Upper half of a clamp that holds a robot's cable hose. All sizes are from the middle of the hose.

- The hose lies in two half shells, together 84 mm in diameter, with a groove 40.4 mm wide between their collars. The clamp must grip them there.
- Below is a saddle with the other half of the bore. It stops 0.5 mm short of the middle, and its foot is 68 mm down.
- Two M8 × 100 screws, 108 mm apart, pass cap and saddle and need 16 mm of thread under the foot.
- The shells must not turn in the clamp. The upper one has a 6.1 mm seat, 2 mm deep, at its top.
- The hose tugs at every move of the arm, all day, amid weld spatter.
- Two per arm, 200 a year; no moulds.

Screw length fixes the ears: 100 mm less 16 mm of thread and the saddle's 68 mm leaves 16 mm, so the heads bear 16 mm above the hose's middle. The ears reach 64 mm out to each side. Counterbores of 15 mm cut into the crown make room for the heads.

The cap is milled from a block of 6061 and is 40 mm wide, which drops between the shells' collars with 0.4 mm of play. Its half bore has a radius of 42 mm. Like the saddle it ends 0.5 mm short of the middle, so a 1 mm gap stays open and the screws press on the shells, not on the joint.

The crown is 15 mm thick. That gives full thread to an M6 set screw at the top, whose tip stands in the shell's seat and keeps it from turning.

CAD program (FreeCAD, mm):

```python
"""Hose cap."""

import math
import FreeCAD as App
import Part
from FreeCAD import Vector

CLEAR = 9  # ISO 273, medium
HEAD = 13  # ISO 4762: head


def belt(circles, level):
    """A closed outline of arcs and tangents, anticlockwise round circles (z, x, radius) at y = level; a negative radius is a hollow corner."""
    normals = []
    for (u, v, p), (s, t, q) in zip(circles, circles[1:] + circles[:1]):
        normals.append(math.atan2(t - v, s - u) - math.acos((p - q) / math.hypot(s - u, t - v)))

    def on(k, t):
        u, v, r = circles[k]
        return Vector(v + r * math.sin(t), level, u + r * math.cos(t))

    edges = []
    for k, (_, _, r) in enumerate(circles):
        sweep = (normals[k] - normals[k - 1]) % math.tau - math.tau * (r < 0)
        edges.append(Part.Arc(on(k, normals[k - 1]), on(k, normals[k - 1] + sweep / 2), on(k, normals[k])).toShape())
        edges.append(Part.LineSegment(on(k, normals[k]), on((k + 1) % len(circles), normals[k])).toShape())
    return Part.Wire(edges)


CLAMP_BORE = 84
CLAMP_HALF = 64
CLAMP_WIDE = 40
CLAMP_EAR = 12
CLAMP_LIP = CLAMP_BORE / 2 + 1.1
HOSE_CAP = [
    (2.5, 2 - CLAMP_HALF, 2),
    (CLAMP_EAR + 2, 2 - CLAMP_HALF, 2),
    (0, 0, 57),
    (CLAMP_EAR + 2, CLAMP_HALF - 2, 2),
    (2.5, CLAMP_HALF - 2, 2),
    (1.5, CLAMP_LIP, 1),
    (0, 0, -CLAMP_BORE / 2),
    (1.5, -CLAMP_LIP, 1),
]

blank = Part.Face(belt(HOSE_CAP, -CLAMP_WIDE / 2)).extrude(Vector(0, CLAMP_WIDE, 0))

# screw holes, counterbored from 24 above the heads' seat
seat = CLAMP_EAR + 4
holes = []
for x in (CLAMP_HALF - 10, 10 - CLAMP_HALF):
    bore = Part.makeCylinder(CLEAR / 2, seat + 2, Vector(x, 0, -1))
    counterbore = Part.makeCylinder((HEAD + 2) / 2, 24, Vector(x, 0, seat))
    holes += [bore, counterbore]

# set screw, M6 through the crown into the bore
holes.append(Part.makeCylinder(6 / 2, 18, Vector(0, 0, 40)))

result = blank
for hole in holes:
    result = result.cut(hole)
result = result.removeSplitter()
Part.show(result)
```
